At each corner of a cargo deck, two fence posts of 25 mm square tube stand in pockets at right angles to each other. This piece closes the outer end of both pockets, so that neither post can shift into the empty corner between them.

Datum: the point where the pockets meet, x and y outward.
- First pocket: x −29 to 0, y 0 to 26.
- Second pocket: x 0 to 26, y −29 to 0.
- An outer strap passes round the corner. Its inner faces lie at x 26 and y 26, joined by a 45-degree face where x + y = 33.
- Socket height 35 mm.
- A post pushed along its panel presses with up to 300 N.
- Rain and mud get in. 1,200 a year.

Both stops can come from one strip. I fold 2 mm S235 once to a right angle: one leg has its face at x 0 and closes the first pocket, and the other has its face at y 0 and closes the second. Two separate plates would need another weld deep in the corner, where a torch hardly reaches.

Each leg runs 26 mm out to the strap's flat inner face and is welded there, clear of the strap's bends. The strip is 35 mm wide, the full height of the socket, so a post bears on it over its whole depth.

300 N in the middle of a 26 mm leg gives 2 N·m, or about 84 MPa, so 2 mm is enough. The corner left outside the two legs stays open at top and bottom, and mud falls through.

CAD program (build123d, mm):

```python
"""Socket divider."""

from build123d import *

DECK_TUBE = (25, 35, 2)
POCKET = 26
WALL_T = 2


def folded(line, t):
    """The section of sheet that is folded along this middle line, with an inner radius of one thickness."""
    with BuildSketch() as section:
        with BuildLine():
            FilletPolyline(*line, radius=1.5 * t)
        trace(line_width=t)
    return section.sketch


def socket_divider_line():
    return [(WALL_T / 2, POCKET), (WALL_T / 2, WALL_T / 2), (POCKET, WALL_T / 2)]


line = socket_divider_line()
t = WALL_T

with BuildPart() as strip:
    extrude(folded(line, t), amount=DECK_TUBE[1] / 2, both=True)

result = strip.part
```
